A lifting deck pushes sideways on four guide posts, but mustn't bend them when it sags. This part is the joint between one post and the deck.

The post is 60 in diameter, with an M20 thread in its upper end for a stud. In the deck's underside is a round pocket, 82 across and 26 deep. After the part has gone in, a ring 8 thick with a 66 bore is screwed over the pocket, and the post hangs from it. Datum: the ring's upper face and the post's axis.

Side force is up to 12 kN. Under load the deck turns by as much as 1.1 degrees there, and the post has to stay upright. The post weighs 9 kg, and the deck lifts it by this joint. Greased at assembly, damp afterwards. 80 a year.

The joint should pass force sideways and nothing else, so the head is a loose, crowned disc. It is 80 across in the 82 pocket and 24 high, with 2 of end play.

A straight band 12 high in the middle takes the side force. Below and above it the rim tapers in, to 78 across. The top falls away by another 1 from a 26 flat, so at its edge there is 3 to the pocket's roof: 3 in 78 lets it rock 2.2 degrees, against the 1.1 needed.

The lower face rests on the ring with 6 to spare all round its 66 bore, which carries the post's weight easily.

A socket 8 deep fits over the post's end, so side force goes into the post itself and not into the stud. The M20 thread above it has 16 of length. C45, turned; socket and lower face are cut in one chucking to run true.

The model, in CadQuery:

```python
"""Post head."""

import cadquery as cq

LEAD_IN = 1
GUIDE_POST_D = 60
HEAD_D = 80
HEAD_H = 24
HEAD_CROWN = 6
POST_SOCKET = 8
HEAD_TOP_D, HEAD_DOME = 26, 1

HEAD_PROFILE = [
    (HEAD_D / 2 - LEAD_IN, 0),
    (HEAD_D / 2, HEAD_CROWN),
    (HEAD_D / 2, HEAD_H - HEAD_CROWN),
    (HEAD_D / 2 - LEAD_IN, HEAD_H - HEAD_DOME),
    (HEAD_TOP_D / 2, HEAD_H),
]
POST_SEAT_D = GUIDE_POST_D + 0.03


def make_post_head():
    """Crowned, and loose in the deck's pocket: it passes side loads, but no bending."""
    r = POST_SEAT_D / 2
    return (
        cq.Workplane("XZ")
        .polyline([(0, POST_SOCKET), (r, POST_SOCKET), (r, LEAD_IN), (r + LEAD_IN, 0), *HEAD_PROFILE, (0, HEAD_H)])
        .close()
        .revolve(360, (0, 0), (0, 1))
        .faces(">Z")
        .workplane(origin=(0, 0, HEAD_H))
        .hole(20)  # M20
    )


result = make_post_head()
```
